Rain and hose water must stay out of a marking robot's electronics box, at the joint between its metal body and its plastic lid.

- The body's top is a flat ring. Its outline is a symmetrical trapezium 453 mm long, 380 mm wide at the rear and 210 mm at the front. Along the two slanting sides the outer 4 mm are the bend into the body's walls, and round downward.
- The lid has the same outline. It bears on the joint over a band 8 mm wide from the edge inward.
- Fixed spacers hold the lid 2.7 mm above the ring, whatever the screws' torque.
- The spacers stand inside the joint and come within 16 mm of the outline.
- Crews open the lid a few times a year, and the seal must stay in place on the body.
- 400 a year.

The gap is fixed at 2.7 mm, so the seal's free thickness sets its squeeze. I take 4 mm closed-cell EPDM foam: it gives way by 1.3 mm, a third of its height, which takes up small waves in sheet and lid without pushing the lid up hard.

It is one closed ring. Strips would be cheaper in foam, but they would leave four joints at the corners, where water collects. A steel-rule die cuts the ring in one stroke and costs little.

The ring starts 1 mm inside the outline, so no foam shows or gets caught, and is 12 mm wide. That covers all but the outermost 1 mm of the lid's band, reaches 5 mm past it inside, and still leaves 3 mm to the spacers. Along the slanting sides the body rounds away under the foam's outer 3 mm, and the squeeze fades to nothing at its edge. There the full 1.3 mm acts on only 4 mm of the lid's band, from the end of the bend inward. The foam reaches 3 mm past these 4 mm outside and 5 mm inside, so a ring stuck down 1 mm off true still covers them all. The corners are rounded, 9 mm outside and 4 mm inside. An adhesive backing holds it to the body when the lid comes off.

CAD program (OpenSCAD, mm):

```openscad
// Lid gasket. x runs toward the front, with the outline's rear edge at x = 218; z = 0 is the face stuck to the body.

$fn = 96;

SLOPE = 10;
HOOP_D = 25;
HOOP_U = 197;
HOOP_Y = 178;
SKIN_T = 2;
TAPER = 10.6;
NOSE_REAR = 218;
NOSE_FRONT_X = 706;
NOSE_TOP = 258;
RIVNUT_HEAD = 1;
GASKET_T = 4;

function u_at(x, w) = (x - w * sin(SLOPE)) / cos(SLOPE);

// Half the width of the body's top at u, with its sides drawn in by inset.
function nose_half(u, inset = 0) =
    HOOP_Y + (HOOP_D / 2 + RIVNUT_HEAD + SKIN_T - inset) / cos(TAPER) - (u - HOOP_U) * tan(TAPER);

function nose_plan(rear, front, inset) = [
    [rear, -nose_half(rear, inset)],
    [front, -nose_half(front, inset)],
    [front, nose_half(front, inset)],
    [rear, nose_half(rear, inset)]
];

NOSE_FRONT = u_at(NOSE_FRONT_X, NOSE_TOP);

// A polygon with corners of radius r.
module outline(points, r) {
    offset(r = r) offset(delta = -r) polygon(points);
}

module gasket_outline(inset, r) {
    outline(nose_plan(NOSE_REAR + inset, NOSE_FRONT - inset, inset), r);
}

linear_extrude(GASKET_T)
    difference() {
        gasket_outline(inset = 1, r = 9);
        gasket_outline(inset = 13, r = 4);
    }
```
